- Structural plate of a moving deck: six legs hold it from below, and a cover disc and a model car sit on top.
- Datum: centre, angles from +x.
- Leg yokes: Ø25 feet on radius 113 mm at −135°, −45°, −15°, 75°, 105° and 195°, each with an M5 thread for an M5 × 12 button-head screw from above, its head Ø9.5 × 2.75 mm. A Ø3 × 8 dowel, 8 mm off each centre toward 150°, 210°, 270°, 330°, 30° and 90° in turn, stops it turning.
- Cover: 2 mm thick, flat on the carrier, with M3 screws on radius 120 mm at −34°, 26°, 146° and 206°.
- Car: M3 × 12 screws from below at (−14.1, −27.4) and (3.0, 30.1), reaching 4 mm into its posts.
- Load: 2 kg at 0.5 g; up to 120 N a leg.
- Every gram loads the legs: aim for under 0.65 kg.
- 20 a year; printers reach 240 mm.

Mass and stiffness pull against each other here. A plain ABS disc of Ø284 × 10 mm would weigh 0.67 kg. Six round pockets, Ø62 and 6 mm deep, take out about 0.11 kg. They leave a 4 mm floor and ribs at least 12 mm wide between them, and the cover hides them.

The disc is too wide for the printers, so it is routed from sheet. The yoke seats and their dowel holes are cut in one set-up, because their positions set the deck's geometry.

Each seat is 1.5 mm deep and 0.4 mm wider than the yoke's foot. The dowel holes are Ø2.95 for a press fit. From above, the M5 heads sink 3 mm, so the cover lies flat, and 5.5 mm of plate stays clamped.

The car screws' heads sink 4 mm into the underside. Four insert holes, 6.5 mm deep, take the cover's screws.

CAD program (build123d, mm):

```python
"""Deck carrier."""

import math
from build123d import *

PAIRS = (-90, 30, 150)  # directions of the three pairs of base joints
PAIR_SPREAD = 15
FOOT_R, HEAD_R = 110, 113  # lower and upper joint circles
SEAM = 0.2  # play a side of all that sits in a recess
LEAD_IN = 0.5  # chamfer at the mouth of a yoke's seat
FORK_D = 25
BREAK = 0.4
YOKE_SINK = 1.5
DOWEL_HOLE = 2.95
DOWEL_OFF = 8
DOWEL_SINK = 5
YOKE_GRIP = 5.5  # plate under the yoke's screw
DECK_D = 284
CARRIER_T = 10
DISC_SCREW_R, DISC_SCREW_SPREAD, DISC_SCREW_TURN = 120, 30, -4
POCKETS, POCKET_D, POCKET_R, POCKET_DEPTH = 6, 62, 74, 6
CAR_AT, CAR_HEADING = (-24, -61), 73.5  # middle of the front axle; the way to the rear axle
CAR_POSTS, CAR_SCREW_SINK = (35, 95), 4
M3_CLEAR, M3_BORE, M5_CLEAR, M5_BORE = 3.4, 6.5, 5.5, 10.5
INSERT_M3 = (4, 5, 6.5)
ON_BASE = (Align.CENTER, Align.CENTER, Align.MIN)


def polar(radius, angle, z=0):
    return Vector(radius * math.cos(math.radians(angle)), radius * math.sin(math.radians(angle)), z)


SIDES = [(pair, side) for pair in PAIRS for side in (-1, 1)]
FOOT_SEATS = [Pos(polar(FOOT_R, pair + side * PAIR_SPREAD)) * Rot(0, 0, pair - 90) for pair, side in SIDES]
HEAD_SEATS = [Pos(polar(HEAD_R, pair + side * (60 - PAIR_SPREAD))) * Rot(0, 0, pair + side * 30 - 90) for pair, side in SIDES]
FOOT_HOLES, HEAD_HOLES = ([tuple(seat.position)[:2] for seat in seats] for seats in (FOOT_SEATS, HEAD_SEATS))
HEAD_DOWELS = [tuple((seat * Pos(DOWEL_OFF, 0)).position)[:2] for seat in HEAD_SEATS]
CAR_SEAT = Pos(*CAR_AT) * Rot(0, 0, CAR_HEADING)
CAR_HOLES = [tuple((CAR_SEAT * Pos(x, 0)).position)[:2] for x in CAR_POSTS]
DISC_SCREWS = [tuple(polar(DISC_SCREW_R, DISC_SCREW_TURN + side + spread))[:2] for side in (0, 180) for spread in (-DISC_SCREW_SPREAD, DISC_SCREW_SPREAD)]


def drill(points, d, z0, z1):
    """Cylinders of diameter d from z0 up to z1, to be cut from a part or added to it."""
    return [Pos(x, y, z0) * Solid.make_cylinder(d / 2, z1 - z0) for x, y in points]


def lead_ins(points, d, z, size):
    """Cones that chamfer the mouths of holes in the face at z; size is negative where that face looks down."""
    return [Solid.make_cone(d / 2, d / 2 + abs(size), abs(size), Plane((x, y, z - size), z_dir=(0, 0, size))) for x, y in points]


with BuildPart() as carrier:  # routed from sheet, being wider than the printer
    Cylinder(DECK_D / 2, CARRIER_T, align=ON_BASE)
    with Locations((0, 0, CARRIER_T)):
        with PolarLocations(POCKET_R, POCKETS):
            Hole(POCKET_D / 2, POCKET_DEPTH)
        with Locations(HEAD_HOLES):
            CounterBoreHole(M5_CLEAR / 2, M5_BORE / 2, CARRIER_T - YOKE_SINK - YOKE_GRIP)
        with Locations(DISC_SCREWS):
            Hole(INSERT_M3[0] / 2, INSERT_M3[2])
        with Locations(CAR_HOLES):
            Hole(M3_CLEAR / 2)
    add(drill(HEAD_HOLES, FORK_D + 2 * SEAM, 0, YOKE_SINK), mode=Mode.SUBTRACT)
    add(drill(CAR_HOLES, M3_BORE, 0, CAR_SCREW_SINK), mode=Mode.SUBTRACT)
    add(drill(HEAD_DOWELS, DOWEL_HOLE, 0, YOKE_SINK + DOWEL_SINK), mode=Mode.SUBTRACT)
    add(lead_ins(HEAD_HOLES, FORK_D + 2 * SEAM, 0, -LEAD_IN), mode=Mode.SUBTRACT)
    add(lead_ins(HEAD_DOWELS, DOWEL_HOLE, YOKE_SINK, -BREAK), mode=Mode.SUBTRACT)

result = carrier.part
```
